A robot's wheel has a rim in two halves, bolted together at its middle plane. This part fixes that rim to the axle and centres it.

Distances are from the middle plane.

- Rim webs: 1.9 mm on each side of the plane, with a 38 mm centre hole and four 8.5 mm holes on a 70 mm circle. M8 bolts with heads 13 mm across flats come from the inner side.
- Axle: steel, 12.67 mm, with a 14.3 mm shoulder 5.9 mm inward of the plane. The part is welded to it, and its inner face rests on the shoulder.
- Both rim halves must be centred, not only the inner one.
- Loads: 8.8 N m peak torque, and 52 N sideways at 127 mm radius. The same four bolts close the rim, and 2 bar in the tyre parts its halves with 4 kN.
- Mud and stones; the wheel comes off for punctures.
- 800 a year.

Shoulder and rim web leave exactly 4 mm for the flange. To centre both webs, a pilot has to pass 3.8 mm of sheet. So I start from 9.53 mm S235 plate, laser-cut to outline, and mill it to 4 mm round a 37.6 mm pilot. The pilot stands 5.5 mm high, which is 1.7 mm beyond the outer web, and has 0.4 mm of play in the 38 mm holes before coating.

The outline is four lobes of 8 mm radius round the bolt holes, joined by hollow arcs. Each bolt head rests fully on its lobe, and metal between them is saved. Torque is light work: 8.8 N m on a 35 mm radius is 63 N a bolt. The tyre pulls far harder: 4 kN is 1 kN a bolt, which squeezes each lobe between bolt head and web. So the tyre must be let down before the wheel nuts are undone, or the rim halves fly apart.

The pilot is recessed 3.5 mm deep over 34 mm, which leaves 6 mm of reamed 12.7 mm bore on the axle. Mild steel welds without preheating, and the paint goes on after the weld.

CAD program (CadQuery, mm):

```python
"""Wheel flange. Its inner face lies on z = 0, 5.9 inward of the rim's middle plane; z points outward."""

import math
import cadquery as cq

WHEEL_PCD, WHEEL_HOLE = 70, 8.5
HUB_T, HUB_FLANGE_T, HUB_PILOT = 9.53, 4, 37.6
HUB_RECESS_D, HUB_RECESS = 34, 3.5
HUB_LOBE_R, HUB_WAIST_R = 8, 30
BEARING_BORE = 12.7
LEAD_IN = 0.5


def polar(r, angle, centre=(0, 0)):
    return centre[0] + r * math.cos(math.radians(angle)), centre[1] + r * math.sin(math.radians(angle))


def four_on(circle):
    return [polar(circle / 2, 45 + 90 * k) for k in range(4)]


def hub_outline():
    """Four lobes round the wheel bolts, joined by hollow arcs."""
    bolt = WHEEL_PCD / 2 / math.sqrt(2)
    waist = bolt + math.sqrt((HUB_LOBE_R + HUB_WAIST_R) ** 2 - bolt**2)
    touch = math.degrees(math.atan2(-bolt, waist - bolt))
    outline = cq.Workplane("XY").moveTo(*polar(HUB_LOBE_R, touch, (bolt, bolt)))
    for turn, centre in zip(range(0, 360, 90), four_on(WHEEL_PCD)):
        lobe = [polar(HUB_LOBE_R, turn + a, centre) for a in (touch, 45, 90 - touch)]
        outline = outline.threePointArc(lobe[1], lobe[2])
        outline = outline.threePointArc(polar(waist - HUB_WAIST_R, turn + 90), (-lobe[0][1], lobe[0][0]))
    return outline.close()


hub = (
    hub_outline()
    .extrude(HUB_FLANGE_T)
    .union(cq.Workplane("XY").circle(HUB_PILOT / 2).extrude(HUB_T))  # centres both rim halves
    .faces(">Z")
    .edges()
    .chamfer(LEAD_IN)
    .copyWorkplane(cq.Workplane("XY", origin=(0, 0, HUB_T)))
    .hole(HUB_RECESS_D, HUB_RECESS)
    .copyWorkplane(cq.Workplane("XY", origin=(0, 0, HUB_T - HUB_RECESS)))
    .cskHole(BEARING_BORE, BEARING_BORE + 2 * LEAD_IN, 90)
    .copyWorkplane(cq.Workplane("XY", origin=(0, 0, HUB_FLANGE_T)))
    .pushPoints(four_on(WHEEL_PCD))
    .hole(WHEEL_HOLE)
)

result = hub
```
